In a parallel gripper each fingertip is kept upright by a pair of flat links, of which this is one; 1,200 are needed a year. It joins two hardened 3 mm pins 55 mm apart that turn with it, pulls with up to 500 N as the gripper closes on a wide part, and pushes as much when the fingers spread inside one. The link moves in a slot 3.4 mm wide between fingertip and housing, and with the gripper shut a neighbouring link's edge lies 4.4 mm from the line through its pins, in dry air with frequent handling.

A flat bar with two holes does this job, so it can be laser cut from sheet. I choose stainless 304, because hands touch the link and a coating would rub off in the narrow slot.

Sheet of 3 mm leaves 0.2 mm of play on each side in the slot. The width is 7.5 mm with round ends, so its edge stays 4.4 - 3.75 = 0.65 mm from the neighbour when the gripper is shut.

The weakest section is beside a hole: 500 / ((7.5 - 3) x 3) = 37 MPa, far below the steel's yield of about 200 MPa. When it pushes, a bar this short is in no danger of buckling.

Laser-cut holes would be too rough for pins that must not work loose. Both are reamed in a jig to 2.98 mm, for a press fit, and the jig also sets the 55 mm that keeps the fingertip upright.

CAD program (CadQuery, mm):

```python
"""Inner link."""

import cadquery as cq

PIN_PRESS = 0.02
FINGER_LINK = 55
FINGER_PLATE = 3
FINGER_PIN = 3

result = (
    cq.Workplane("XY")
    .center(0, FINGER_LINK / 2)
    .slot2D(FINGER_LINK + 7.5, 7.5, 90)
    .extrude(FINGER_PLATE)
    .pushPoints([(0, -FINGER_LINK / 2), (0, FINGER_LINK / 2)])
    .circle((FINGER_PIN - PIN_PRESS) / 2)
    .cutThruAll()
)
```
